A robot's wrist swings between two cheeks, and the right one must come off to let the wrist in. Design that cheek. Distances "out" are from the forearm's middle plane; the others are from the wrist axis.

The wrist's side is 30 mm out. A 55 mm reducer has its fixed face 34 mm out, with four M3 on a 49 mm circle, 60° and 120° from the belt's line on each side. Its input shaft runs in a 12 × 4 mm bearing, 33.5 to 37.5 mm out, which must be true to the reducer.

The forearm ends 40 mm behind the axis. A recess in its side, 59 mm wide with its floor 40 mm out, runs back to 82 mm and has M3 threads at 47, 57.5 and 68 mm, 25 mm above and below. A 6 mm belt runs back from the shaft and 7.5° down, 20.3 mm high over its two strands and 38.8 to 44.8 mm out. A cover, hollow over the belt, rests 44 mm out and takes three M3: one 27 mm ahead of the axis, and two 12.5 mm behind it, 27 mm above and below. The user gets an M4 thread in the top edge, above the axis and 39 mm out.

Peak torque: 12 N m. Quantity: 1,000 yearly.

Reducer and bearing must share one axis, so both seats are cut in one set-up. That and the flat shape point to milling from 6061-T6 plate, then paint.

The body lies 31 to 44 mm out, 13 mm thick and 1 mm clear of the wrist. Its end is rounded at 31 mm, which leaves a 3.5 mm wall round the 55 mm seat. The seat is 3 mm deep.

Two prongs, 4 mm thick, reach back into the forearm's recess and take three screws each. The belt passes between them; as it slopes, its way also trims the lower prong, by up to 2.3 mm at the tip. The torque alone loads the worst screw with 12,000 × 27.1 / 4191 = 78 N. The counterbores leave 1.5 mm under low heads, which stay below the cover's face.

A belt way 23 mm wide is milled to 37.3 mm out, 1.5 mm below the belt's edge. It opens the bearing seat, and the shaft comes out there to its pulley.

The model, in build123d:

```python
"""Forearm cheek.

X runs forward from the elbow's axis, and the wrist axis lies at X = 250. Y = 0 is the forearm's middle plane;
the cheek lies on the right, at negative Y. Z is up."""

import math
from collections import namedtuple
from build123d import *

FOREARM = 250
J5_AT = (FOREARM, 0)
FRONT = (1, 0, 0)
LEFT = (0, 1, 0)
RIGHT = (0, -1, 0)
UP = (0, 0, 1)
LEAD_IN = 0.5
FIT = 0.03
PITCH = {3: 0.5, 4: 0.7, 5: 0.8, 6: 1, 8: 1.25, 10: 1.5}
TAP_DRILL = {3: 2.5, 4: 3.3, 5: 4.2, 6: 5, 8: 6.8, 10: 8.5}
CLEAR = {3: 3.4, 4: 4.5, 5: 5.5, 6: 6.6, 10: 11}
DRILL_POINT = 0.3  # of the diameter
BEARINGS = {"6807": (35, 47, 7), "6805": (25, 37, 7), "6810": (50, 65, 7), "6706": (30, 37, 4), "686": (6, 13, 5), "MR126": (6, 12, 4), "695": (5, 13, 4)}
SEAT_PLAY = 0.01
FLAT_OD = 55
FLAT_PCD = 49
J5_FACE = -34
MOTOR_ANGLE = {1: 168, 2: 220, 3: 269.5, 4: 270, 5: 187.5, 6: 185}  # from the joint's axis
FORE_HALF = 44
FORE_GAP = 31
FORE_ROOM_END = 177
SEAM_X = 210
NOSE_LOBES = [(165, -26, 20), (238, -181.2, -150), (*J5_AT, 31), (238, 181.2, -150), (165, 26, 20)]
NOSE_SCREWS = [(277, 0), (237.5, 27), (237.5, -27)]
FORE_THREAD_Y = 39
TONGUE_Y, TONGUE_IN, TONGUE_OUT, TONGUE_X, TONGUE_SEAT = 40, 19, 29.5, 176, 41.5
TONGUE_SCREWS = [(x, z) for x in (182, 192.5, 203) for z in (-25, 25)]
BELT_WAY = 23
BELT_FLOOR = 37.3


def polar(r, angle, at=(0, 0)):
    return at[0] + r * math.cos(math.radians(angle)), at[1] + r * math.sin(math.radians(angle))


def at_y(y, points):
    return [(x, y, z) for x, z in points]


def upward(face):
    return face if face.normal_at().Z > 0 else -face


def lobed(lobes, inset=0):
    """The outline that runs round the lobes, counter-clockwise, on their common tangents."""
    lobes = [(x, y, r - inset) for x, y, r in lobes]
    normals = [math.degrees(math.atan2(b[1] - a[1], b[0] - a[0]) - math.acos((a[2] - b[2]) / math.dist(a[:2], b[:2])))
               for a, b in zip(lobes, lobes[1:] + lobes[:1])]
    edges = []
    for k, (x, y, r) in enumerate(lobes):
        start, end, following = normals[k - 1], normals[k], lobes[(k + 1) % len(lobes)]
        turn = (end - start) % 360 if r > 0 else -((start - end) % 360)
        edges.append(Edge.make_three_point_arc(*(polar(r, a, (x, y)) for a in (start, start + turn / 2, end))))
        edges.append(Edge.make_line(polar(r, end, (x, y)), polar(following[2], end, following)))
    return upward(Face(Wire(edges)))


def polygon(points, radius=0, inset=0):
    area = sum(a[0] * b[1] - a[1] * b[0] for a, b in zip(points, points[1:] + points[:1]))
    points = [Vector(*p) for p in (points if area > 0 else points[::-1])]
    inward = [Vector(UP).cross(b - a).normalized() for a, b in zip(points, points[1:] + points[:1])]
    with BuildSketch() as sketch:
        Polygon(*[p + (inward[k - 1] + inward[k]) * inset / (1 + inward[k - 1].dot(inward[k])) for k, p in enumerate(points)], align=None)
    face = upward(sketch.face())
    return upward(face.fillet_2d(radius, face.vertices())) if radius else face


def oblong(u0, u1, v0, v1, radius=0):
    return polygon([(u0, v0), (u1, v0), (u1, v1), (u0, v1)], radius)


def slot(a, b, width):
    return lobed([(*a, width / 2), (*b, width / 2)])


SKETCH_PLANES = {"x": (Plane.YZ, 1), "y": (Plane.XZ, -1), "z": (Plane.XY, 1)}
CUT = Mode.SUBTRACT


def placed(face, axis, level):
    plane, sense = SKETCH_PLANES[axis]
    return face.moved(plane.offset(sense * level).location)


def pad(face, axis, start, end, mode=Mode.ADD):
    """Extrudes a sketch along an axis, from one level to another."""
    way = Vector({"x": FRONT, "y": LEFT, "z": UP}[axis]) * math.copysign(1, end - start)
    extrude(placed(face, axis, start), abs(end - start), dir=way, mode=mode)


Holes = namedtuple("Holes", "name kind d depth way points above", defaults=(0,))


def drilled_depth(holes):
    return holes.depth + {"tap": 1.6 * PITCH.get(holes.d, 0), "ream": 0.7}.get(holes.kind, 0)


def drill_size(holes):
    return TAP_DRILL[holes.d] if holes.kind == "tap" else round(holes.d - 0.1, 1) if holes.kind == "ream" else holes.d


def hole_profile(holes):
    d, depth, core, deep = holes.d, holes.depth, drill_size(holes), drilled_depth(holes)
    if holes.kind == "seat":
        return [(0, 0), (d + 2 * LEAD_IN, 0), (d, -LEAD_IN), (d, -depth), (0, -depth)]
    wall = [(0, holes.above), (d, holes.above), (d, -(depth if holes.kind == "tap" else deep))]
    if holes.kind == "sink":
        return wall + [(0, -depth)]
    return wall + [(core, -depth), (core, -deep)] * (holes.kind == "tap") + [(0, -deep - DRILL_POINT * core)]


def bore(table):
    tools = []
    for holes in table:
        tool = Solid.revolve(Face(Wire.make_polygon([(d / 2, 0, z) for d, z in hole_profile(holes)])), 360, Axis.Z)
        tools += [tool.moved(Plane(point, z_dir=holes.way).location) for point in holes.points]
    if tools:
        add(tools, mode=CUT)


def bearing_seat(size):
    return BEARINGS[size][1] + SEAT_PLAY


def belt_way(joint):
    return slot(J5_AT, polar(FOREARM - FORE_ROOM_END + 4, MOTOR_ANGLE[joint], J5_AT), BELT_WAY)


J5_RIM_SCREWS = [polar(FLAT_PCD / 2, MOTOR_ANGLE[5] + a, J5_AT) for a in (60, 120, 240, 300)]
CHEEK_HOLES = [
    Holes("reducer seat", "seat", FLAT_OD, -FORE_GAP - J5_FACE, LEFT, at_y(-FORE_GAP, [J5_AT])),
    Holes("bearing seat", "seat", bearing_seat("MR126"), BEARINGS["MR126"][2] + 1, LEFT, at_y(J5_FACE, [J5_AT])),
    Holes("reducer threads", "tap", 3, 5.5, LEFT, at_y(J5_FACE, J5_RIM_SCREWS)),
    Holes("cover threads", "tap", 3, 5.5, RIGHT, at_y(-FORE_HALF, NOSE_SCREWS)),
    Holes("tongue holes", "drill", CLEAR[3], 5, RIGHT, at_y(-FORE_HALF, TONGUE_SCREWS)),
    Holes("counterbores", "sink", 6, FORE_HALF - TONGUE_SEAT, RIGHT, at_y(-FORE_HALF, TONGUE_SCREWS)),
    Holes("accessory thread", "tap", 4, 5, UP, [(FOREARM, -FORE_THREAD_Y, NOSE_LOBES[2][2])], 1)]


def cheek_outline():
    with BuildSketch() as outline:
        add(lobed(NOSE_LOBES))
        add(oblong(100, SEAM_X, -60, 60), mode=CUT)
        add(oblong(TONGUE_X, SEAM_X + 5, -TONGUE_OUT + FIT, TONGUE_OUT - FIT, 2))
        add(oblong(TONGUE_X - 10, SEAM_X, -TONGUE_IN, TONGUE_IN, 5.5), mode=CUT)
        with Locations([(SEAM_X - 1.4, side * (TONGUE_OUT + 1.4)) for side in (1, -1)]):  # cutter reliefs
            Circle(2.2, mode=CUT)
    return outline.face()


with BuildPart() as cheek:
    pad(cheek_outline(), "y", -FORE_GAP, -FORE_HALF)
    pad(oblong(TONGUE_X - 5, SEAM_X, -40, 40), "y", -FORE_GAP, -TONGUE_Y, CUT)
    pad(belt_way(5), "y", -BELT_FLOOR, -FORE_HALF, CUT)
    bore(CHEEK_HOLES)

result = cheek.part
```
